A tiny gear motor tilts the camera of a toy drone. Fingers and end stops can force the camera, and the gears break at about 20 mN m. A coupling between the motor's shaft and the fixed ear must therefore slip first.

- Slip torque: about 10 mN m, either way, again and again. The motor itself gives 8 mN m.
- Shaft: 2 mm diameter, with a flat 0.5 mm from its axis. The flat is open for 2.8 mm, from 11.0 to 13.8 mm off the camera's middle.
- Ear: a blind plastic bore of 3.2 mm, from 10.9 to 14.1 mm off the middle. It slides over the coupling in assembly.
- The bore gets a film of PAO damping grease. The shaft stays dry.
- 300,000 a year.

There is 0.6 mm between shaft and bore, too little for a spring and a disc. A squeezed rubber sleeve does the whole job in one piece. Silicone of 60 Shore A keeps its squeeze well over time, and PAO grease doesn't swell it as a silicone grease would.

The sleeve's hole has the shaft's flat, so it can't turn on the dry shaft. All slip happens in the greased bore. Outside it measures 3.4 mm, which squeezes its 0.7 mm wall by 0.1 mm a side, a seventh.

Over 2.2 mm of length, 10 mN m asks for a drag of 10 / (π x 3.2 x 2.2 x 1.6) = 0.28 MPa on the surface. That is plausible for greased silicone, but must be tested.

Rubber keeps its volume, so a squeezed sleeve grows longer. The 0.6 mm left on the flat gives it room. A 0.2 mm chamfer leads it into the ear.

The model, in OpenSCAD:

```openscad
/* Tilt clutch. Keyed on the tilt motor's shaft and squeezed by a seventh in the ear. The ear's bore has a film of PAO damping grease and the shaft stays dry,
so it slips at about 10 mN m, half of what the gears bear.. */

$fn = 96;

TILT_SHAFT_D = 2;
TILT_FLAT = 0.5;
CLUTCH_D = 3.2; CLUTCH_X = [11, 13.8]; CLUTCH_PRESS = 0.2;  // the ear's bore, and the flat that carries the sleeve which slips in it
CLUTCH_LONG = 2.2;  // the free sleeve, which grows along the flat when it is squeezed
CHAMFER = 0.2;
eps = 0.01;

module body() {
    r = (CLUTCH_D + CLUTCH_PRESS) / 2;
    rotate_extrude()
        polygon([
            [0, 0],
            [r, 0],
            [r, CLUTCH_LONG - CHAMFER],
            [r - CHAMFER, CLUTCH_LONG],
            [0, CLUTCH_LONG]
        ]);
}

module shaft_bore() {
    translate([0, 0, -eps])
        linear_extrude(CLUTCH_LONG + 2 * eps)
            difference() {
                circle(TILT_SHAFT_D / 2 - 0.03);
                translate([0, TILT_FLAT + 1])
                    square([3, 2], center = true);
            }
}

module sleeve() {
    translate([0, 0, CLUTCH_X[0]])
        difference() {
            body();
            shaft_bore();
        }
}

sleeve();
```
